Two pumps in a pool robot each need their own water passage to an outlet in the cap, and this piece provides both. All sizes are from the robot's centre at floor level; the second pump is the first turned by 180°.

The piece stands on a flat deck at z 110, with pilot holes for 2.9 mm screws at (±29, ±62). The first pump's shroud is a ring at (0, -30), 51.8 mm across and z 125 high; the water comes out of its top, swirling, at 63 L/min. The outlet is a window in the cap, 26 mm wide, from y -113.5 to -85. The cap's inner face lies 2.6 mm inside an outer face that runs through (y, z) = (-115, 120), (-99.5, 135), (-89.5, 142.5) and (-78, 148).

A comb on the deck at y -74 has 1.7 mm slots at x ±3.1 and ±9.3, to steady anything that hangs there. A child's finger must not get from the window to the impeller. 50,000 a year, always under the cap.

Sun doesn't reach this piece, so plain ABS will do. One injection moulding makes both passages, open at the bottom, where the deck closes them and where the core draws out.

Each passage begins as a round chamber of 28.4 mm outside radius with 2 mm walls. It clears the shroud by about 0.5 mm, and its roof leaves 17.5 mm above the shroud for the turn. It then narrows to 28 mm inside, just wider than the window. The whole is trimmed 0.2 mm short of the cap's inner face.

In each passage four vanes hang from the roof, the first passage's between y -80 and -68. They take the swirl out of the jet and leave slots of about 5 mm at most, too narrow for a finger. They thin from 1.8 mm at the roof to 1.2 at the tip for draft, and the tips stand in the comb.

A 2 mm flange, 68 × 134 mm, joins the chambers and takes the four screws.

The part in CadQuery (millimetres):

```python
"""Duct."""

import math
import cadquery as cq

CLEAR = 3.3
DECK = 110.0
CAP_WALL = 2.6
CAP = ((96, 128, 153, 2.5), (102, 122, 140, 2.5), (107, 115, 128, 2.48), (113, 108.5, 121.2, 2.45), (120, 101, 115, 2.42), (127, 93.5, 108.3, 2.42), (135, 84.5, 99.5, 2.42),
       (142.5, 73.5, 89.5, 2.45), (148, 62.5, 78, 2.5), (152.5, 50, 63, 2.45), (156, 35, 45, 2.35), (158.1, 21, 27, 2.2), (159.2, 5, 6.5, 2))
WINDOW_Y = (-113.5, -85.0)
PUMP_Y = 30.0
DUCT_R, DUCT_HALF, DUCT_TOP, DUCT_WALL = 28.4, 16.0, 144.5, 2.0
VANES, VANE_Y = (3.1, 9.3), (-80.0, -68.0)  # four vanes straighten each jet; their slots of 5 at most keep a child's finger from the impeller
DUCT_FLANGE = (34.0, 67.0)
DUCT_SCREWS = tuple((x, y) for x in (-29, 29) for y in (-62, 62))


def oval(z, a, b, n):
    """A closed curve at height z: an ellipse, or a fuller one."""
    turns = [math.radians(15 * k + 7.5) for k in range(24)]
    reach = [(abs(math.cos(t)) ** n + abs(math.sin(t)) ** n) ** (-1 / n) for t in turns]
    points = [cq.Vector(a * r * math.cos(t), b * r * math.sin(t), z) for t, r in zip(turns, reach)]
    return cq.Wire.assembleEdges([cq.Edge.makeSpline(points, periodic=True, parameters=list(range(25)))])


def inset_rows(rows, wall):
    """The rows of the surface that lies one wall further in."""
    out = []
    for k, (z, a, b, n) in enumerate(rows):
        low, high = rows[max(k - 1, 0)], rows[min(k + 1, len(rows) - 1)]
        lean = [(low[i] - high[i]) / (high[0] - low[0]) for i in (1, 2)]
        drop = wall * math.sin(math.atan(sum(lean) / 2))
        out.append((z - drop, *(v + s * drop - wall * math.hypot(1, s) for v, s in zip((a, b), lean)), n))
    return out


def both(body):
    """The body, and the same half a turn round."""
    return body.union(body.rotate((0, 0, 0), (0, 0, 1), 180))


def cap_body(inset=0.0):
    return cq.Workplane(obj=cq.Solid.makeLoft([oval(*row) for row in inset_rows(CAP, inset)]))


def hood_outline(inset, z):
    r, half = DUCT_R - inset, DUCT_HALF - inset
    turn, neck, end = math.radians(16), WINDOW_Y[1] + 7, WINDOW_Y[0] - 2.5 + inset
    x, y = r * math.cos(turn), -PUMP_Y - r * math.sin(turn)
    return (
        cq.Workplane("XY", origin=(0, 0, z))
        .moveTo(-x, y)
        .threePointArc((0, r - PUMP_Y), (x, y))
        .lineTo(half, neck)
        .lineTo(half, end)
        .lineTo(-half, end)
        .lineTo(-half, neck)
        .close()
        .val()
    )


def hood(inset):
    """One pump's chamber and its passage to the outlet."""
    outlines = [hood_outline(inset, DECK - bool(inset)), hood_outline(inset + 0.5, DUCT_TOP - inset)]
    return cq.Workplane(obj=cq.Solid.makeLoft(outlines, ruled=True))


flange = (
    cq.Workplane("XY", origin=(0, 0, DECK))
    .rect(2 * DUCT_FLANGE[0], 2 * DUCT_FLANGE[1])
    .extrude(DUCT_WALL)
    .edges("|Z")
    .fillet(6)
)

# the vanes hang from the roof and narrow downward
vane_mid = sum(VANE_Y) / 2
vanes = (
    cq.Workplane("YX", origin=(0, 0, DUCT_TOP - 1))
    .pushPoints([(y, s * x) for y in (vane_mid, -vane_mid) for x in VANES for s in (-1, 1)])
    .rect(VANE_Y[1] - VANE_Y[0], 1.8)
    .extrude(DUCT_TOP - 1 - (DECK + 0.5), taper=0.55)
)

screw_holes = (
    cq.Workplane("XY", origin=(0, 0, DECK - 1))
    .pushPoints(DUCT_SCREWS)
    .circle(CLEAR / 2)
    .extrude(4)
)

result = (
    both(hood(0))
    .union(flange)
    .cut(both(hood(DUCT_WALL)))
    .union(vanes)
    .cut(screw_holes)
    .intersect(cap_body(CAP_WALL + 0.2))
)
```
